Both rocking arms of a crawler's track suspension swing about 13 degrees on this one pin, which is bonded into a steel boss 41 mm long with a 22 mm bore. On each side of the boss run two bronze bushes, each 6 mm wide, and outside them a 34 mm cap held by an M8 screw into the pin. A grease nipple feeds in at the middle of the boss and must reach all four bushes. Each bush bears about 0.8 kN on a crest and up to 2.9 kN in a hard turn, in silty fresh water; the pin must be replaceable, and 120 are used a year.

Wear decides this pin, more than strength. Each bush has only 22 x 6 mm to bear on, so 2.9 kN makes 22 MPa, and grit will get in sooner or later. The pin is 420 stainless, turned, induction hardened and ground just under 22 mm, so the softer bronze wears first.

It is 65.6 mm long: the boss, plus 12.3 mm a side for two 6 mm bushes and 0.3 mm of play. The caps clamp on the pin's ends, so they can't pinch the arms as long as the pin stands out 12.3 mm on each side. It has no shoulder to set that, and 0.3 mm off centre takes up all the play on one side, so gauge it to within 0.2 mm before the bond cures.

Grease enters at a neck 6 mm wide and 19 mm in diameter in the middle, which lets it pass whichever way the pin is turned. From there a groove 3 mm wide and 1 mm deep runs to 2 mm short of each end and feeds every bush. Keep the groove off the pin's underside when bonding it: the wheels push the arms up against the pin there, and the bushes need the full width. Both ends are tapped M8, 20 mm deep.

The model, in build123d:

```python
"""Pivot pin."""

import math
from collections import namedtuple
from build123d import *

Key = namedtuple("Key", "d w h depth length at")  # here the grease groove: the pin's diameter, the groove's width, the height of the cut, its depth in the pin, its length, and the station of its middle
END_THREAD = 20
PIVOT_D = 22
PIVOT_BOSS_L = 41
PIVOT_PLAY = 0.1
ARM_BUSH_L = 6
ARM_PITCH = ARM_BUSH_L + PIVOT_PLAY
PITCH = {3: 0.5, 4: 0.7, 5: 0.8, 6: 1, 8: 1.25, 10: 1.5, 12: 1.75, 16: 1.5, 20: 1.5}
Drilled = namedtuple("Drilled", "at along d depth tap blind", defaults=(False, False))


def facing(at, way):
    return Plane(at, z_dir=way).location


def core_drill(d):
    return round(d - PITCH[d], 2) if d < 3 else math.ceil(round(10 * (d - PITCH[d]), 1)) / 10


def drilled_depth(hole):
    return hole.depth + 3 * PITCH[hole.d] if hole.tap and hole.blind else hole.depth


def cutters(holes):
    """The room of each drilled hole; a blind thread has its core hole and the drill's point below it."""
    out = []
    for hole in holes:
        r, deep = hole.d / 2, drilled_depth(hole)
        core = core_drill(hole.d) / 2 if hole.tap else r
        floor = [(core, hole.depth), (core, deep)] * hole.tap + [(0, deep + 0.6 * core)] if hole.blind else [(0, deep)]
        out.append(turned([(0, -0.5), (r, -0.5), (r, hole.depth), *floor]).moved(facing(hole.at, hole.along)))
    return out


def section(*points):
    """A half section as (r, z); a third number chamfers that corner."""
    out = []
    for k, (r, z, *size) in enumerate(points):
        for a, b, *_ in (points[k - 1], points[(k + 1) % len(points)]) if size else ():
            f = size[0] / math.hypot(a - r, b - z)
            out.append((r + (a - r) * f, z + (b - z) * f))
        out += [] if size else [(r, z)]
    return out


def turned(half_section, holes=(), fillets=()):
    """fillets: corners of the section to round, as (r, z, radius)."""
    with BuildPart() as part:
        with BuildSketch(Plane.XZ) as half:
            Polygon(*half_section, align=None)
            for r, z, radius in fillets:
                fillet(half.vertices().sort_by_distance((r, z, 0))[0], radius)
        revolve(axis=Axis.Z)
        if holes:
            add(cutters(holes), mode=Mode.SUBTRACT)
    return part.part


def keyway(key):
    """The groove's floor in a pin along z, on the side of +x."""
    with BuildSketch(Plane.YZ.offset(key.d / 2 - key.depth)) as floor:
        with Locations((0, key.at)):
            SlotOverall(key.length, key.w, rotation=90)
    return floor.sketch


def end_taps(half, d=8, depth=END_THREAD):
    return [Drilled((0, 0, way * half), (0, 0, -way), d, depth, True, True) for way in (1, -1)]


PIVOT_HALF = PIVOT_BOSS_L / 2 + 2 * ARM_PITCH + PIVOT_PLAY
PIVOT_R = PIVOT_D / 2 - 0.02
GREASE_WAY, NECK_W = Key(PIVOT_D, 3, 2, 1, 2 * PIVOT_HALF - 4, 0), 6
NECK_R = PIVOT_D / 2 - GREASE_WAY.depth - 0.5
PIVOT_PIN_SECTION = section((0, -PIVOT_HALF), (PIVOT_R, -PIVOT_HALF, 0.5), (PIVOT_R, -NECK_W / 2), (NECK_R, -NECK_W / 2), (NECK_R, NECK_W / 2), (PIVOT_R, NECK_W / 2), (PIVOT_R, PIVOT_HALF, 0.5), (0, PIVOT_HALF))

with BuildPart() as pin:
    add(turned(PIVOT_PIN_SECTION, end_taps(PIVOT_HALF)))
    extrude(keyway(GREASE_WAY), GREASE_WAY.h, dir=(1, 0, 0), mode=Mode.SUBTRACT)

result = pin.part
```
